The last link of a robot arm carries the tool's reducer and swings ±125° about the wrist. The datum is the wrist centre: the swing axis is y, the tool axis x.

- Tool reducer: face at x = 175, 124 mm pilot back to x = 155, sixteen M6 on a 135 mm circle.
- Drive plate: lands at y = −100 on six M8 screws (x = 130 and 148; z = 0 and ±55) and two 6 mm dowels (x = 140, z = ±25). It brings 970 N m at peak.
- Two gear carriers with 50 mm pilots, along y at x = 0 and x = 98, their flanges seated at y = 88. An idler pin, 10 mm, stands between them at x = 49.
- The spur gears, up to 54 mm across, run between y = 96 and 108 in grease.
- The wrist body fills a radius of 55 mm up to y = 73, and 91 mm below y = −39, with a cone between them from y = −17. Its neck runs back along −x when the link stands straight, 43 mm in radius at the wrist centre and 66 mm at x = −285.
- Tool load: 60 kg. Weight here loads every joint. 200 a year.

The link has to reach round the wrist body, from the gears on one side to the drive plate on the other, and hold the reducer in front. That hollow shape suits a sand casting with cores, and 200 a year repay the pattern. A356 in T6 keeps it light.

On the gear side a waisted cheek of 66 mm end radius starts at y = 76, 3 mm clear of the wrist body. A milled room 96 mm wide and 18 deep holds the three gears and ends in a flat cover face at y = 112. Twelve millimetres of floor remain under the carrier flange on the swing axis, as its pilot and for its screws.

The front is a block 136 mm high that ends in a round nose of 148 mm, with the reducer's pilot bored into it. The block's side is milled at y = −100 for the drive plate. Behind that seat the block is cut back to x = 115, which leaves 24 mm to the 91 mm barrel. Seen from the side, the block's rear narrows to a wedge, which passes the neck by 2.5 mm at ±125°. Two threaded grease holes enter from below.

CAD program (CadQuery, mm):

```python
"""Swing housing."""

import math
import cadquery as cq

HAND_LENGTH = 240
STOCK = 3
SMALL_DOWEL = (4, 12)
ZERO_HOLE = (4, 5)
PITCH = {4: 0.7, 5: 0.8, 6: 1, 8: 1.25, 10: 1.5}


def sin(degrees):
    return math.sin(math.radians(degrees))


def cos(degrees):
    return math.cos(math.radians(degrees))


def ring(diameter, count, start=0):
    return [(diameter / 2 * cos(start + 360 * k / count), diameter / 2 * sin(start + 360 * k / count)) for k in range(count)]


def side(y, x=0):
    """The workplane of a side view: u is x, v is z, and its normal is -y."""
    return cq.Workplane("XZ", origin=(x, y, 0))


def drilled(at, profile):
    """Revolves a profile of (radius, depth) into a tool at each point, along the workplane's normal."""
    tool = cq.Workplane("XZ").polyline(profile).close().revolve(360, (0, 0, 0), (0, 1, 0)).val()
    return at.eachpoint(lambda loc: tool.moved(loc), useLocalCoordinates=True)


def stepped(at, r, full, core, depth):
    return drilled(at, [(0, 0), (r, 0), (r, full), (core, full), (core, depth), (0, depth + core * 0.36)])


def tapped(at, size, depth, drill=None):
    return stepped(at, size / 2, depth, (size - PITCH[size]) / 2, drill or depth + 3 * PITCH[size])


def reamed(at, d, depth):
    return stepped(at, d / 2, depth, d / 2 - 0.1, depth + 1)


def pilot_seat(at, d, depth, lead):
    r = d / 2
    return drilled(at, [(0, 0), (r + lead, 0), (r, lead), (r, depth), (0, depth)])


RV20_PILOT, RV20_LENGTH, RV20_NECK, RV20_FLANGE = 124, 65, 25, 20
RV20_CIRCLE, RV20_COUNT, RV20_THREAD = 135, 16, 6

TEE_END = 73
CARTRIDGE_D = 50
GEAR_CARTRIDGE_SCREWS = [(32 * cos(a), 32 * sin(a)) for a in (0, 100, 260)]
GEAR_MODULE = 2
GEAR_TEETH = 24
IDLER_TEETH = 25
IDLER_X = GEAR_MODULE * (GEAR_TEETH + IDLER_TEETH) / 2
TRANSFER_X = 2 * IDLER_X
CHEEK_IN, CHEEK_FLOOR, CHEEK_OUT, CHEEK_R = TEE_END + 3, 94, 112, 66
CHEEK_WAIST = 8  # degrees by which its flanks turn in
BLOCK_Y, BLOCK_HALF, BLOCK_FRONT = -100, 68, 161
J6_AT = HAND_LENGTH - 20
# From a reducer's output face to the face on which its case is screwed.
SEAT_DEPTH = RV20_NECK + RV20_FLANGE
J6_SEAT = J6_AT - SEAT_DEPTH
CARTRIDGE_SEAT = CHEEK_FLOOR - 6
GEAR_COVER_SCREWS = [(x, z * s) for x, z in ((-41, 41), (IDLER_X, 55), (TRANSFER_X + 41, 41)) for s in (1, -1)]
BLOCK_SCREWS, BLOCK_PINS = [(z, x) for x in (130, 148) for z in (-55, 0, 55)], [(-25, 140), (25, 140)]
BLOCK_THREAD = 8
NOSE_R = 74


def cheek():
    """Two round ends and a waist."""
    shift, high = CHEEK_R * sin(CHEEK_WAIST), CHEEK_R * cos(CHEEK_WAIST)
    waist = high - (IDLER_X - shift) / sin(CHEEK_WAIST) * (1 - cos(CHEEK_WAIST))
    return (
        side(CHEEK_OUT)
        .moveTo(shift, high)
        .threePointArc((-CHEEK_R, 0), (shift, -high))
        .threePointArc((IDLER_X, -waist), (TRANSFER_X - shift, -high))
        .threePointArc((TRANSFER_X + CHEEK_R, 0), (TRANSFER_X - shift, high))
        .threePointArc((IDLER_X, waist), (shift, high))
        .close()
        .extrude(CHEEK_OUT - CHEEK_IN)
    )


def swing_form():
    block = (
        side(CHEEK_IN + 5)
        .polyline([(61.5, 0), (115, BLOCK_HALF), (BLOCK_FRONT, BLOCK_HALF), (BLOCK_FRONT, -BLOCK_HALF), (115, -BLOCK_HALF)])
        .close()
        .extrude(CHEEK_IN + 5 - BLOCK_Y)
    )
    block = block.edges("|Y and >X").fillet(4)
    block = block.edges(cq.selectors.BoxSelector((114, -200, -70), (116, 200, 70))).fillet(8)
    block = block.edges("|Y and <X").fillet(29)

    undercut = (
        cq.Workplane("XY", origin=(0, 0, -100))
        .polyline([(40, 18), (115, -52), (115, -120), (40, -120)])
        .close()
        .extrude(200)
        .edges("|Z")
        .edges(cq.selectors.NearestToPointSelector((115, -52, 0)))
        .fillet(20)
    )

    # the nose's cone runs into its cylinder through a radius of 30
    lean = math.atan2(NOSE_R - 62, 30)
    reach = 30 * math.tan(lean / 2)
    nose = (
        cq.Workplane("XY")
        .moveTo(120, 0)
        .lineTo(120, 62)
        .lineTo(150 - reach * math.cos(lean), NOSE_R - reach * math.sin(lean))
        .tangentArcPoint((150 + reach, NOSE_R), relative=False)
        .lineTo(J6_SEAT, NOSE_R)
        .lineTo(J6_SEAT, 0)
        .close()
        .revolve(360, (0, 0, 0), (1, 0, 0))
    )

    form = block.cut(undercut).union(nose).union(cheek())
    return form.edges("%CIRCLE").filter(lambda e: abs(e.Center().y - CHEEK_IN) < 0.01 and e.Center().x < 0).fillet(3)


def swing_room():
    pilot, floor, bore = RV20_PILOT / 2 - STOCK, J6_AT - RV20_LENGTH - 3, 20
    along_j6 = (
        cq.Workplane("XY")
        .polyline([(TRANSFER_X - 10, 0), (TRANSFER_X - 10, 16), (TRANSFER_X + 14, 25), (132, 28), (floor, pilot), (215, pilot), (215, 0)])
        .close()
        .revolve(360, (0, 0, 0), (1, 0, 0))
    )
    across = (
        cq.Workplane("XY", origin=(TRANSFER_X, 0, 0))
        .polyline([(0, -4), (16, -4), (bore, 8), (bore, 130), (0, 130)])
        .close()
        .revolve(360, (0, 0, 0), (0, 1, 0))
    )
    return along_j6.union(across)


swing = swing_form().cut(swing_room())

# gear room, with its cartridges, idler stud and cover
cross_seat = side(CARTRIDGE_SEAT)
transfer_seat = side(CARTRIDGE_SEAT, TRANSFER_X)
swing = (
    swing
    .cut(side(CHEEK_OUT, IDLER_X).slot2D(TRANSFER_X + 96, 96).extrude(CHEEK_OUT - CHEEK_FLOOR))
    .cut(side(CHEEK_FLOOR).pushPoints([(0, 0), (TRANSFER_X, 0)]).circle(78 / 2).extrude(CHEEK_FLOOR - CARTRIDGE_SEAT))
    .cut(pilot_seat(cross_seat.pushPoints([(0, 0)]), CARTRIDGE_D, CARTRIDGE_SEAT - CHEEK_IN, 0.5))
    .cut(pilot_seat(transfer_seat.pushPoints([(0, 0)]), CARTRIDGE_D, 26, 0.5))
    .cut(side(CARTRIDGE_SEAT - 26, TRANSFER_X).circle(46 / 2).extrude(52))
    .cut(side(CHEEK_FLOOR, IDLER_X).circle(10 / 2).extrude(CHEEK_FLOOR - CHEEK_IN))
    .cut(side(CARTRIDGE_SEAT).pushPoints([(-u, -v) for u, v in GEAR_CARTRIDGE_SCREWS]).circle(5 / 2).extrude(CARTRIDGE_SEAT - CHEEK_IN))
    .cut(tapped(transfer_seat.pushPoints(GEAR_CARTRIDGE_SCREWS), 5, 12))
    .cut(tapped(side(CHEEK_OUT).pushPoints(GEAR_COVER_SCREWS), 4, 10))
)

# J6 reducer: pilot, pin and screws of its case
front = cq.Workplane("ZY", origin=(J6_SEAT, 0, 0))
# Between two screws, and one and a half of its diameters from the pilot at least.
flange_pin = max(RV20_CIRCLE / 2, RV20_PILOT / 2 + 1.5 * SMALL_DOWEL[0])
swing = (
    swing
    .cut(pilot_seat(front.pushPoints([(0, 0)]), RV20_PILOT, RV20_LENGTH - SEAT_DEPTH + 1, 1))
    .cut(reamed(front.pushPoints([(0, flange_pin)]), SMALL_DOWEL[0], SMALL_DOWEL[1] / 2 + 1))
    .cut(tapped(front.pushPoints(ring(RV20_CIRCLE, RV20_COUNT, 180 / RV20_COUNT)), RV20_THREAD, 13))
)

# side plate screws and dowels, and grease holes
plate = cq.Workplane("ZX", origin=(0, BLOCK_Y, 0))
swing = (
    swing
    .cut(tapped(plate.pushPoints(BLOCK_SCREWS), BLOCK_THREAD, 20))
    .cut(reamed(plate.pushPoints(BLOCK_PINS), 6, 9))
    .cut(tapped(cq.Workplane("XY", origin=(0, 0, -BLOCK_HALF)).pushPoints([(126, -11), (126, 11)]), 10, 14, 48))
)

# J6 stands at zero when a gauge's pins enter this hole and its mate in the next link.
zero_r, zero_depth = ZERO_HOLE[0] / 2, ZERO_HOLE[1] + 1
zero_at = cq.Workplane("ZX", origin=(J6_SEAT - 6, -NOSE_R, 0)).pushPoints([(0, 0)])
swing = swing.cut(drilled(zero_at, [(0, 0), (zero_r, 0), (zero_r, zero_depth), (0, zero_depth + 0.6 * zero_r)]))

result = swing
```
